Job: close one end of a dredger's hood and carry the outer bearing of its auger.

Take the centre of the hood's round back as datum. The shell's outside is a 112 mm radius there, and its two flanks run forward from it, flaring 15° up and down, to a mouth 171 mm in front of the centre. The shell's end meets its inner face all round except at the mouth, and an 8 mm arm plate butts against its upper edge. The auger's axis lies 73 mm in front of the centre, at the same height. Its flange bearing, 143 mm square, sits on the inner face with four M14 bolts on a 111 mm square.

The auger jams at 150 N m. Its flight has a pitch of 175 mm, so it can push the bearing outward with up to 2π × 150 / 0.175 = 5.4 kN. Silt and water on both sides; 60 a year.

The shell gives the outline and the bearing gives the holes, so thickness is the real choice.

At the auger's axis the shell is 135 mm above and below, and the bolts are 55 mm from the axis. That leaves 80 mm of plate between a bolt row and the welded edge. Half the thrust, 2.7 kN, bends this strip with 216 N m. The bending peaks in the bolt row, where two 15.5 mm holes leave 112 mm of the bearing's width of 143 mm. There 8 mm plate sees 216,000 / (112 × 8² / 6) = 181 MPa. At 6 mm it would be 321, more than S235 yields at.

The plate is laser cut in one pass with its outline and four 15.5 mm holes. They give the M14 bolts room, so the bearing can settle in line with the auger before it is tightened. The plate is symmetrical top to bottom and fits either end.

The model, in FreeCAD:

```python
"""End plate."""

from math import cos, radians, sin

import FreeCAD as App
import Part
from FreeCAD import Vector

SIDES = (-1, 1)  # both ways from a middle
PLATE = 8
CLEAR = {3: 3.4, 4: 4.5, 6: 6.6, 8: 9, 10: 11, 12: 13.5, 14: 15.5, 16: 16.5}  # bolt holes
HOOD_CENTRE = (-586, 165)
HOOD_R = 112
HOOD_FLARE = 15
HOOD_FRONT = -757
HOOD_FLANK = (HOOD_CENTRE[0] - HOOD_FRONT + HOOD_R * sin(radians(HOOD_FLARE))) / cos(radians(HOOD_FLARE))
AUGER = (-659, HOOD_CENTRE[1])
UCF_BOLTS = 111


def polar(r, angle, centre=(0, 0)):
    return centre[0] + r * cos(radians(angle)), centre[1] + r * sin(radians(angle))


def corners(w, h, y=0):
    return [(i * w / 2, y + k * h / 2) for i in SIDES for k in SIDES]


def hood_outline(inset=0):
    """The hood's section about its own centre: a round back and two flaring flanks."""
    r, angle = HOOD_R - inset, 90 - HOOD_FLARE
    tip = polar(HOOD_FLANK, 180 - HOOD_FLARE, polar(r, angle))
    start, end = Vector(*polar(r, -angle), 0), Vector(*polar(r, angle), 0)
    back = Part.Arc(start, Vector(r, 0, 0), end).toShape()
    flanks = Part.makePolygon([end, Vector(tip[0], tip[1], 0), Vector(tip[0], -tip[1], 0), start])
    return Part.Face(Part.Wire([back] + flanks.Edges))


plate = hood_outline().extrude(Vector(0, 0, PLATE))
holes = [
    Part.makeCylinder(CLEAR[14] / 2, PLATE + 2, Vector(AUGER[0] - HOOD_CENTRE[0] + u, v, -1))
    for u, v in corners(UCF_BOLTS, UCF_BOLTS)
]
plate = plate.cut(holes)

result = plate
Part.show(result)
```
